In a pipetting channel, a motor squeezes an O-ring to lock the disposable tip. This part passes the push down from the motor's arm, past the channel's air tube. Each machine has four channels: 600 a year.

Heights start at the top face of the small stainless ring that presses the O-ring, 7.2 mm outside; our part is joined to that face for good. The arm's underside is at 60 mm, and it has a seat 6.55 mm wide and 5 mm deep for bonding. The motor's screw drives the arm 13.5 mm to the side of our part's axis. A fixed steel tube, 5.5 mm outside, runs through the middle all the way. From 0 to 35 mm an ejector with a 6.6 mm bore slides on the outside.

The push is about 40 N over a stroke of 0.38 mm, so the part mustn't give noticeably. It may meet water and ethanol.

There is just over half a millimetre between the fixed tube and the ejector, and the part has to live in it. A thin drawn tube does: 6.5 mm outside, 5.7 mm bore, cut to 65 mm. That leaves 0.1 mm a side inside and 0.05 mm outside, and the 0.4 mm wall can still be laser-welded to the ring.

The wall's area is 7.7 mm². Under 40 N it sees 5 MPa and shortens by 40 x 65 / (193,000 x 7.7) = 0.002 mm.

Bending counts for more. With the screw 13.5 mm off the axis, the tube takes up to 40 x 13.5 = 540 N mm at the arm. Its section modulus is 11 mm³, so that adds 49 MPa. The total of 54 MPa is about a quarter of the 205 MPa at which annealed 316 yields. With the fixed tube steadying the part at both ends, the arm tilts by 540 x 60 / (3 x 193,000 x 35.8) = 0.0016 rad, which is 0.02 mm at the screw. That is about 6% of the 0.38 mm stroke, still small.

The play adds more than the bending. Before the fixed tube steadies it, the part leans through its 0.1 mm a side, which is up to 0.2 x 13.5 / 65 = 0.04 mm at the screw. Together that makes 0.06 mm, about 16% of the stroke. So the motor has to drive the arm about 0.44 mm for the ring to move its full 0.38 mm.

The upper 5 mm go into the arm's seat with retaining compound; the 0.05 mm difference in diameter is room for it. Stainless 316 stands water and ethanol and matches the ring for welding. After welding, the bead has to be dressed flush with the tube, since the ejector comes right down to the ring with only 0.05 mm a side to spare. Then both are passivated together.

The part in build123d (millimetres):

```python
"""Squeeze sleeve."""

from build123d import *

SLEEVE = 6.5
SLEEVE_BORE = 5.7
RING_TOP = 15
ARM_SEAT = 75
HERE = [Location()]
CUT = Mode.SUBTRACT
STANDING = (Align.CENTER, Align.CENTER, Align.MIN)


def rod(d, start, end, places=HERE, mode=Mode.ADD):
    with Locations(*(p * Pos(0, 0, min(start, end)) for p in places)):
        Cylinder(d / 2, abs(end - start), align=STANDING, mode=mode)


outer = SLEEVE
bore = SLEEVE_BORE
long = ARM_SEAT + 5 - RING_TOP

with BuildPart() as sleeve:
    rod(outer, 0, long)
    rod(bore, 0, long, mode=CUT)

result = sleeve.part
```
